- Job: one of two equal halves that hold a foam-cored tyre on a robot's wheel. The halves meet at the tyre's middle plane, which is the datum.
- Tyre: 280 mm across, for a 120 mm seat. Its beads' outer faces stand 38 mm either side of the datum when free, and must be gripped.
- Wheel hub: a 47.9 mm pilot passes through both halves. Its flange, 92 mm across, has its face 1.5 mm inboard of the datum and four M6 threads on a 78 mm circle.
- Loads: 1,600 N on the tyre from a kerb, and up to 60 N m of drive torque.
- The tyre comes off in the field with one key. Wet, muddy use.
- Make 800 a year.

Since the halves are equal, one turned part serves both sides. I turn it from 6061, with a wall of 1.5 mm throughout.

The flat disc is 1.5 mm thick, which is just the space between hub face and datum. It has a 48 mm bore for the pilot and four 6.6 mm holes. From it a wall of 108 mm outside diameter runs out, 105 mm inside, which clears the 92 mm flange. It then steps up to the 120 mm seat, 24.5 mm wide.

The lip, 132 mm across, begins 37 mm from the datum. The beads stand at 38 mm, so pulling the halves together squeezes each by 1 mm; adhesive on the seats does the rest.

Drive torque asks 60 / 0.039 / 4 = 385 N at each bolt, which is little for M6.

The model, in CadQuery:

```python
"""Rim half."""

import cadquery as cq

EDGE = 0.5  # lead-in chamfer
CLEAR = {2.5: 2.9, 3: 3.4, 4: 4.5, 5: 5.5, 6: 6.6, 8: 9}  # clearance holes
RIM_SEAT = 60
RIM_LIP = 66
RIM_W = 37
RIM_T = 1.5
WHEEL_PILOT, WHEEL_BOLT_R, WHEEL_BOLTS = 48, 39, 4

well, step = RIM_SEAT - 6, 14
section = [
    (WHEEL_PILOT / 2, 0.3),
    (WHEEL_PILOT / 2 + 0.3, 0),
    (well - 1, 0),
    (well, 1),
    (well, step - RIM_T),
    (RIM_SEAT - 1, step - RIM_T),
    (RIM_SEAT, step - RIM_T + 1),
    (RIM_SEAT, RIM_W),
    (RIM_LIP - EDGE, RIM_W),
    (RIM_LIP, RIM_W + EDGE),
    (RIM_LIP - 1, RIM_W + RIM_T),
    (RIM_SEAT - RIM_T + 1, RIM_W + RIM_T),
    (RIM_SEAT - RIM_T, RIM_W + RIM_T - 1),
    (RIM_SEAT - RIM_T, step),
    (well - RIM_T + 1, step),
    (well - RIM_T, step - 1),
    (well - RIM_T, RIM_T),
    (WHEEL_PILOT / 2, RIM_T),
]
part = cq.Workplane("XZ").polyline(section).close().revolve(360, (0, 0), (0, 1))

bolt_holes = (
    cq.Workplane("XY")
    .polarArray(WHEEL_BOLT_R, 45, 360, WHEEL_BOLTS)
    .circle(CLEAR[6] / 2)
    .extrude(RIM_T)
)

result = part.cut(bolt_holes)
```
